This shaft takes 8.9 N m from a gearbox to a belt pulley at up to 1,875 rpm, reversing all the time, with no play allowed. Measure from the pulley's mid-plane, plus toward the gearbox.
- Pulley: aluminium, bore 36 H7, from -15.5 to +14.
- Bearings: 35 bore, 10 wide, one from +15.5 to +25.5 and one from -15.5 to -25.5. Their inner rings are 41.5 across.
- Gearbox: face at +32.5, smooth shaft 14 x 35 pointing inward.
- The gearbox shaft is held by a bought cone clamping set, 14 x 26 x 17, for an H8 bore. Its screws are turned from the minus side.
- Room ends at ±27.5.

The belt pulls sideways with up to 1,150 N. The shaft, pulley and bearings are pressed together at the bench and must find their places without measuring. 300 a year, indoors.

The clamping set sizes the shaft. Its 26 mm bore under a 35 mm journal leaves 4.2 mm of wall at the grinding relief, where even the full 8.9 N m would give under 2 MPa of shear.

The gearbox shaft ends at -2.5, so a set that sits from -3 to +14 grips it over nearly its whole length. I bore 26 mm from the minus end up to +14, where a step stops the set, and 18 mm from there on, which clears the 14 mm shaft.

A key would bring play, so the pulley is pressed on. Its seat is 36.07 mm, giving 0.035 to 0.076 mm of interference, and being larger than the journals it lets the warmed pulley pass over one of them freely. A collar, 40 across and 1.5 wide, stops the pulley on one side and a bearing on the other; the second bearing stops against the pulley's hub.

C45, turned and bored, 52 mm long. Journals and seat are ground, with reliefs for the wheel, then blackened.

The model, in CadQuery:

```python
"""Drive shaft."""

import cadquery as cq

BREAK = 0.3  # edges and the mouths of fits
PULLEY_W = 26
PULLEY_HUB_L = 1.5
FLANGE_T = 1
PULLEY_X = PULLEY_W / 2 + FLANGE_T
BEARING_X = PULLEY_X + PULLEY_HUB_L
JOURNAL_D, PULLEY_SEAT_D = 35.01, 36.07  # k5; u6, on which the warmed pulley is pressed home against the collar
SHAFT_L, COLLAR_D, SHAFT_LEAD = 52, 40, 0.5
RELIEF_DEPTH, RELIEF_W = BREAK, 1.5  # run-outs of the grinding wheel
DRIVE_SHAFT_BORE = 18
CONE_D = 26


def shaft(*bores):
    """A hollow pulley shaft; bores: (diameter, the z where it ends), from the service side to the gearbox side."""
    end, journal, seat, collar, c = SHAFT_L / 2, JOURNAL_D / 2, PULLEY_SEAT_D / 2, COLLAR_D / 2, SHAFT_LEAD
    journal_relief, seat_relief = journal - RELIEF_DEPTH, seat - RELIEF_DEPTH
    hollow = (
        cq.Workplane("XZ")
        .polyline([
            (0, -end), (journal - c, -end), (journal, c - end),
            (journal, -PULLEY_X - RELIEF_W), (journal_relief, -PULLEY_X - RELIEF_W), (journal_relief, -PULLEY_X),
            (seat - c, -PULLEY_X), (seat, c - PULLEY_X),
            (seat, PULLEY_X - RELIEF_W), (seat_relief, PULLEY_X - RELIEF_W), (seat_relief, PULLEY_X),
            (collar, PULLEY_X), (collar, BEARING_X),
            (journal_relief, BEARING_X), (journal_relief, BEARING_X + RELIEF_W), (journal, BEARING_X + RELIEF_W),
            (journal, end - c), (journal - c, end), (0, end),
        ])
        .close()
        .revolve(360, (0, 0, 0), (0, 1, 0))
    )
    for d, z in bores:
        hollow = hollow.cut(cq.Workplane("XY", origin=(0, 0, -end)).circle(d / 2).extrude(end + z))
    for side in ("<Z", ">Z"):
        hollow = hollow.faces(side).edges(cq.selectors.RadiusNthSelector(0)).chamfer(c)
    return hollow


result = shaft((CONE_D, PULLEY_X), (DRIVE_SHAFT_BORE, SHAFT_L / 2))
```
